Last piece of a backpack blower's pipe: the air leaves through it. It is taken off for transport, by hand and without tools.

It fits on the pipe before it. That pipe ends in a plain spigot, 76 mm across, of which 42 mm may be covered. Two pins stand on opposite sides of the spigot, 19 mm from its end. They are 2.4 mm high, and 9 mm thick at the foot and 6 mm at the tip.

Air: 950 m³/h, leaving at 65 m/s or more, with no more than 4 kPa to drive it. The mouth should be at least 250 mm beyond the spigot's end.

It gets knocked on kerbs and dragged through gravel. We need 30,000 a year.

Kerbs and gravel call for a tough material, and a long hollow shape for blow moulding: HDPE with a 2 mm wall. The pipe is 317 mm long and puts its mouth 275 mm beyond the spigot.

At 0.264 m³/s, 65 m/s allows a mouth of 72 mm, and 4 kPa (82 m/s) asks for at least 64 mm. The mouth is 66 mm: 77 m/s and 3.6 kPa. The pipe narrows to it over its last 24 mm only, so the air stays slower before that.

The socket covers 42 mm of the spigot, with 0.3 mm of play all round that tapers to 0.1 mm. Two channels let the pins in; then a 78° twist leads them along grooves. The grooves are 0.6 mm too shallow for the pins, so the wall springs out until they click into pockets at the end.

Channels, grooves and pockets are all bulges of the wall, blown with the pipe. A rim that flares by 1 mm stiffens the socket's edge.

The part in CadQuery (millimetres):

```python
"""End pipe.

z runs along the whole blower pipe, toward the mouth: this piece starts at z = 729,
and the spigot that it fits on ends at z = 771.
"""

import math
import cadquery as cq

PIPE_R = 38
PIPE_WALL = 2
MOUTH_R = 35
SOCKETS = (471, 729)
PIN_AT = 23
SPIGOT_L = 42
TWIST = 78
PIPE_END = 1046
SOCKET_PLAY, PIN_H, DETENT = 0.3, 2.4, 0.6


def outline(points, inset=0, plane="XY"):
    """A closed wire through corners (x, y, radius), drawn in by inset."""
    spots, arcs = [cq.Vector(x, y) for x, y, _ in points], []
    for k, (_, _, r) in enumerate(points):
        a = (spots[k] - spots[k - 1]).normalized()
        b = (spots[(k + 1) % len(spots)] - spots[k]).normalized()
        turn = math.atan2(a.cross(b).z, a.dot(b))
        corner = spots[k] + cq.Vector(-a.y - b.y, a.x + b.x) * (inset / (1 + a.dot(b)))
        run = max(r - inset * math.copysign(1, turn), 0) * math.tan(abs(turn) / 2) if r else 0
        arcs.append((corner - a * run, corner + b * run, run))
    wire = cq.Workplane(plane).moveTo(arcs[-1][1].x, arcs[-1][1].y)
    for start, end, run in arcs:
        wire = wire.lineTo(start.x, start.y)
        if run > 0:
            wire = wire.tangentArcPoint((end.x, end.y), relative=False)
    return wire.close()


def turned(points, inset=0, angle=360):
    """A section of corners (r, z) or (r, z, radius), turned about z."""
    section = outline([(*p, 0)[:3] for p in points], inset, "XZ")
    return section.revolve(angle, (0, 0, 0), (0, 1, 0))


def barrel(profile, inset=0, past=0):
    """All that lies inside a pipe's outer profile, less inset; it runs past both ends."""
    (r0, z0), *middle, (r1, z1) = profile
    z0, z1 = z0 - past - inset, z1 + past + inset
    return turned([(-inset, z0), (r0, z0), *middle, (r1, z1), (-inset, z1)], inset)


def stud(d0, d1, r0, r1, inset):
    """Two cones that stand out of a pipe's sides, at the ends of the bayonet's grooves."""
    foot = d0 / 2 + (d0 - d1) / (r1 - r0)
    cone = turned([(-inset, 20), (foot, 20), (foot, r0 - 2), (d1 / 2, r1, 1), (-inset, r1)], inset)
    cone = cone.rotate((0, 0, 0), (1, 0, 0), 90)
    return [cone.rotate((0, 0, 0), (0, 0, 1), TWIST + a) for a in (0, 180)]


def ridge(section, z0, z1, inset, grown=0):
    """A rib along a pipe, toward +x, which ramps down at its end."""
    wire = outline(section, inset - grown).val()
    places = ((0, z0), (0, z1 - 0.35 * inset), (-5, z1 + 6 - 0.35 * inset))
    wires = [wire.moved(cq.Location((x, 0, z))) for x, z in places]
    return cq.Workplane(obj=cq.Solid.makeLoft(wires, True))


def pipe_body(start, end, inset=0, past=0):
    """A long pipe: a slightly tapered bayonet socket at its start, and at its end the mouth."""
    bore = PIPE_R + SOCKET_PLAY

    def groove(deep):
        return [
            (bore - 3, -7, 0),
            (bore + deep, deep * 0.66 - 5, 0.5),
            (bore + deep, 5 - deep * 0.66, 0.5),
            (bore - 3, 7, 0),
        ]

    rim = [
        (bore + PIPE_WALL + 1, start),
        (bore + PIPE_WALL + 1, start + 5, 2.5),
        (bore + PIPE_WALL, start + 8, 0.5),
    ]
    sleeve = [(PIPE_R + PIPE_WALL + 0.1, start + SPIGOT_L + 2, 3), (PIPE_R, start + SPIGOT_L + 7, 1)]
    tail = [(PIPE_R, end - 24, 5), (MOUTH_R, end - 2, 5), (MOUTH_R, end)]
    body = barrel([*rim, *sleeve, *tail], inset, past)

    for angle in (90, 270):
        track = turned(groove(PIN_H - SOCKET_PLAY - DETENT), inset - PIPE_WALL, TWIST)
        body = body.union(track.rotate((0, 0, 0), (0, 0, 1), angle).translate((0, 0, start + PIN_AT)))
        entry = ridge(groove(3), start - past, start + PIN_AT + 7, inset, PIPE_WALL + 0.2)
        body = body.union(entry.rotate((0, 0, 0), (0, 0, 1), angle))

    for s in stud(12.4, 7.6, bore + PIPE_WALL, bore + 5.8, inset):  # the pins click in here
        body = body.union(s.translate((0, 0, start + PIN_AT)))
    return body


result = pipe_body(SOCKETS[1], PIPE_END).cut(pipe_body(SOCKETS[1], PIPE_END, PIPE_WALL, 1))
```
